Design the propeller that draws water through a pool robot's filter and throws it upward. It should move at least 14 m³/h at 2,800 rpm, turning anticlockwise seen from above; the motor gives 0.2 N m, and 0.3 at a jam.

Heights are from the step on the motor's shaft, mm:

- Shaft: 6 diameter above the step, one flat 2.2 from the axis, ends at 22, tapped M3 for a 10 long pan-head screw.
- Seal boss below: top at -3.
- Guard bars: tips up to 7.5, inner faces at about radius 33.
- Duct: bore 73 at 5, widening slightly to 29.
- Grille: underside at 29.

Sand and small leaves pass the mesh now and then. 20,000 a year, and no balancing on the line.

Fourteen cubic metres an hour through a short duct at little pressure calls for an axial wheel. I make it 71 mm across, 1 mm clear of the duct all round, with a 20 mm hub. A 42 mm pitch at 2,800 rpm gives 1.96 m/s; over the 3,645 mm² between hub and tip that is 26 m³/h without slip. I expect about 16, to be tested.

There are three blades, each spanning 100° of its helix. Together they cover 300°, so no blade hides another, and a plain two-part mould opens along the axis without slides. Equal blades from one mould also keep the balance close.

The blades start just under 9 mm up, above the guard's tips. The hub is 25 mm high, which leaves the screw's head room under the grille.

PP with 30 % glass keeps thin blades, 2.4 mm along the axis, stiff in water. A D-shaped bore takes the torque, and the hub is cored round it so the walls stay even.

The part in build123d (millimetres):

```python
"""Impeller."""

import math
from build123d import *

DRAFT, LEAN = 1.0, 0.6  # usual draft; least draft, on deep walls and in bores
CLEAR = {2.9: 3.2, 3: 3.4, 3.5: 3.9, 4: 4.5, 4.2: 4.6}
IMPELLER_D, IMPELLER_Z, IMPELLER_H, IMPELLER_HUB = 71, 183, 25, 20
BLADES, BLADE_PITCH, BLADE_ARC, BLADE_T, BLADE_Z = 3, 42, 100, 2.4, 10
PUMP_Z = 165
PUMP_END_D = 6
PUMP_FLAT = 2.2
PUMP_SHAFT_L = 40


def slope(angle):
    return math.tan(math.radians(angle))


def level(z, down=False):
    """A sketch plane (x, y) at that height."""
    return Plane((0, 0, z), (1, 0, 0), (0, 0, -1 if down else 1))


def outline(*corners):
    """A polygon through (u, v) or (u, v, corner radius)."""
    points = [c[:2] for c in corners]
    area = sum(a[0] * b[1] - a[1] * b[0] for a, b in zip(points, points[1:] + points[:1]))
    with BuildSketch() as sketch:
        Polygon(*(points if area > 0 else points[::-1]), align=None)
        for u, v, r in (c for c in corners if len(c) > 2):
            fillet(sketch.vertices().sort_by_distance((u, v, 0))[0], r)
    return sketch.face()


def oblong(u0, u1, v0, v1, r=0):
    return outline(*[(u, v, r) if r else (u, v) for u, v in ((u0, v0), (u1, v0), (u1, v1), (u0, v1))])


def disc(d, u=0, v=0):
    return Face(Wire.make_circle(d / 2, Plane((u, v, 0))))


def prism(plane, face, length, draft=0.0):
    """The face extruded from the plane, narrowing by the draft; a negative length goes against the plane's normal."""
    solid = Solid.extrude_taper(face, (0, 0, abs(length)), draft) if draft else Solid.extrude(face, (0, 0, abs(length)))
    return (solid if length > 0 else solid.mirror(Plane.XY)).moved(plane.location)


def post(at, way, d, length, draft=0.0):
    """A round boss or hole, d across at its start, that narrows by the draft."""
    plane = Plane(at, z_dir=way)
    return Solid.make_cone(d / 2, d / 2 - length * slope(draft), length, plane) if draft else Solid.make_cylinder(d / 2, length, plane)


def funnel(at, way, d, depth):
    """A lead-in of 45 degrees at the mouth of a hole that is d across."""
    return Solid.make_cone(d / 2 + depth, d / 2 - 0.3, depth + 0.3, Plane(at, z_dir=way))


def turned(*corners):
    """A profile (radius, z) revolved about Z."""
    return Solid.revolve(Plane.XZ * outline(*corners), 360, Axis.Z)


def around(count, *solids, start=0.0):
    return [s.rotate(Axis.Z, start + k * 360 / count) for k in range(count) for s in solids]


Z = Vector(0, 0, 1)


def d_shape(d, flat, both=False):
    return (disc(d) & oblong(-flat if both else -d, flat, -d, d)).faces()[0]


def helicoid(section, arc):
    """A radial section swept up the blades' helix, centred on the first blade. It is left-handed: turned anticlockwise, seen from above, it lifts the water."""
    path = Edge.make_helix(BLADE_PITCH, BLADE_PITCH * arc / 360, IMPELLER_D / 2)
    lead = (arc - BLADE_ARC) / 2
    return Solid.sweep(Plane.XZ * section, Wire([path]), is_frenet=True).rotate(Axis.Z, -lead).moved(Pos(0, 0, BLADE_Z - BLADE_PITCH * lead / 360)).mirror(Plane.XZ)


def impeller_hollows():
    shaft_end = PUMP_Z + PUMP_SHAFT_L - IMPELLER_Z
    return [turned((5.2, 0), (IMPELLER_HUB / 2 - 2, 0), (IMPELLER_HUB / 2 - 2.3, shaft_end), (5.5, shaft_end)), prism(level(0), d_shape(PUMP_END_D + 0.5, PUMP_FLAT + 0.25), shaft_end, LEAN),
            funnel((0, 0, 0), Z, PUMP_END_D + 0.5, 0.5), post((0, 0, shaft_end), Z, CLEAR[3], IMPELLER_H - shaft_end)]


r, far = IMPELLER_HUB / 2, 25
with BuildPart() as impeller:
    add(post((0, 0, 0), Z, IMPELLER_HUB - 1.5, IMPELLER_H))
    # The hub is widest at the blades' roots and has draft above and below them
    flank = outline((r - 1.2, -far), (r - far * slope(DRAFT), -far), (r, 0), (r - far * slope(DRAFT), far), (r - 1.2, far))
    add(around(BLADES, helicoid(flank, 360 / BLADES) & post((0, 0, 0), Z, IMPELLER_D, IMPELLER_H)))
    add(around(BLADES, helicoid(oblong(r - 1, IMPELLER_D / 2, -BLADE_T / 2, BLADE_T / 2), BLADE_ARC)))
    add(impeller_hollows(), mode=Mode.SUBTRACT)

result = impeller.part
```
